A wardrobe's frame of two sides and three cross boards can lean sideways at its joints. The panel behind it has to stop that and close the cabinet.

Positions are from the cabinet's centreline and the floor:
- The sides' outer faces are 310 mm either side of the centreline. Their rear edges are 16 mm thick and take 3 mm screws 302 mm from the centreline, at height 130 and every 255 mm up to 1,660.
- The cross boards' rear edges, at heights 98, 306 and 1,692, take screws 100 mm either side of the centreline.
- The panel covers the frame from height 90 to 1,700 and must not show past it.
- A skirting board may touch the cabinet from behind, so nothing may stand proud.
- Dry bedroom; removed at house moves.
- 3,000 a year.

In its own plane even a thin sheet is very stiff, so long as it is fixed along all the frame's members. I use 3 mm MDF, white on the face that shows, with a screw at each of the 20 places. Nails would be cheaper to fit, but would not come apart as cleanly.

The sheet measures 618 x 1,608 mm. That is 1 mm inside the frame on every edge, so a small error in sawing or fitting doesn't show from the side.

The holes are 3.4 mm across and countersunk to 6 mm, which brings the screw heads flush. The countersink takes 1.3 mm of the thickness and leaves 1.7 mm under the head. The sheet is sawn square, because the frame is squared to it before the screws are tightened.

The part in CadQuery (millimetres):

```python
"""Back. The origin is the middle of the sheet, on the cabinet's centreline and 895 mm above the floor; z is up."""

import cadquery as cq

WIDTH = 620
HEIGHT = 1700
T = 16  # board, bought faced with white melamine
BACK_T, BACK_INSET = 3, 1
PLINTH_TOP = 90
LEVELS = {"Bottom": PLINTH_TOP + T / 2, "Fixed shelf": 306, "Top": HEIGHT - T / 2}  # mid-planes
BACK_SCREWS_X, BACK_SCREWS_Z = (-100, 100), [130 + 255 * k for k in range(7)]  # in the fixed boards, in the sides
DOOR_H = HEIGHT - PLINTH_TOP
DOOR_MID = PLINTH_TOP + DOOR_H / 2
BACK_SPOTS = [(s * (WIDTH - T) / 2, z) for s in (-1, 1) for z in BACK_SCREWS_Z] + [(x, z) for z in LEVELS.values() for x in BACK_SCREWS_X]
REAR = cq.Workplane("ZX", origin=(0, BACK_T / 2, 0))  # z toward the wall

sheet = (
    cq.Workplane("XY")
    .box(WIDTH - 2 * BACK_INSET, BACK_T, DOOR_H - 2 * BACK_INSET)
    .copyWorkplane(REAR)
    .pushPoints([(z - DOOR_MID, x) for x, z in BACK_SPOTS])
    .cskHole(2 * 1.7, 2 * 3, 90)
)

result = sheet
```
